- Protects the leads where they pass through the top wall of an aluminium motor housing.
- The slot is 19 x 10 mm at the flat outside, with 3 mm corners, and narrows inward by 3° a side.
- The inside of the wall is a bore of 46.2 mm radius, and the flat lies 50 mm above its axis. The slot's long side runs across the bore, centred over the axis.
- Three motor leads, 2 mm thick, at 220 V, and two brake leads, 1.1 mm thick, at 24 V. The two groups must stay apart. All come with 3.2 mm contacts already crimped on.
- A gasket lies on the flat, so nothing may stand proud of it. The potted winding begins 5.6 mm below the flat.
- About 105 °C, with vibration.
- 10,000 a year.

Rubber can be pushed in by hand and stays put by its own squeeze, so the bush is pressed from NBR in a two-part mould. It must be a heat-resistant, peroxide-cured grade, good for 120 °C: common NBR lasts only to about 100 °C, and at 105 °C it would slowly harden and lose its squeeze. Its outside follows the slot's 3° taper and is 0.2 mm larger overall.

The wall is 3.8 mm thick in the middle of the slot but 4.8 mm at its ends, because the bore curves away. A height of 5.1 mm covers the edge everywhere and stays 0.5 mm clear of the winding.

Two ways keep the circuits apart, with a bridge of about 1.2 mm between them. The brake's way is 4.5 mm wide and the motor leads' way 10.8 mm, both 8 mm across. A 3.2 mm contact passes either, and three of them fit side by side in the wider one. At least 0.9 mm of rubber is left round the outside.

CAD program (FreeCAD, mm):

```python
"""Slot bush. Lines the housing's slot, and keeps the brake's leads apart from the phases.

Drawn upside down: z = 0 is the wide end, flush with the housing's flat, and z runs inward to the bore.
"""

import math

import FreeCAD as App
import Part
from FreeCAD import Vector

SLOT_L = 19
SLOT_W = 10
SLOT_CORNER = 3
SLOT_DRAFT = 3
SLOT_BUSH_H, SLOT_WAYS = 5.1, ((-6, 4.5), (2.8, 10.8))  # middle and width of the brake's way and of the phases'
BUSH_WALL = 1
BUSH_PRESS = 0.2


def rounded_rectangle(length, width, corner, x=0, z=0):
    a, b = length / 2, width / 2
    i, j = a - corner, b - corner
    up = Vector(0, 0, 1)
    return Part.Wire([
        Part.makeLine(Vector(x - i, -b, z), Vector(x + i, -b, z)),
        Part.makeCircle(corner, Vector(x + i, -j, z), up, 270, 360),
        Part.makeLine(Vector(x + a, -j, z), Vector(x + a, j, z)),
        Part.makeCircle(corner, Vector(x + i, j, z), up, 0, 90),
        Part.makeLine(Vector(x + i, b, z), Vector(x - i, b, z)),
        Part.makeCircle(corner, Vector(x - i, j, z), up, 90, 180),
        Part.makeLine(Vector(x - a, j, z), Vector(x - a, -j, z)),
        Part.makeCircle(corner, Vector(x - i, -j, z), up, 180, 270),
    ])


def tapered(length, width, corner, height, taper, x=0):
    inset = height * math.tan(math.radians(taper))
    wide = rounded_rectangle(length, width, corner, x)
    narrow = rounded_rectangle(length - 2 * inset, width - 2 * inset, corner - inset, x, height)
    return Part.makeLoft([wide, narrow], True, True)


def lead_slot(height, taper, more=0):
    return tapered(SLOT_L + more, SLOT_W + more, SLOT_CORNER + more / 2, height, taper)


bush = lead_slot(SLOT_BUSH_H, SLOT_DRAFT, BUSH_PRESS)
for x, width in SLOT_WAYS:
    bush = bush.cut(tapered(width, SLOT_W - 2 * BUSH_WALL, 2, SLOT_BUSH_H, 1, x))

result = bush
Part.show(result)
```
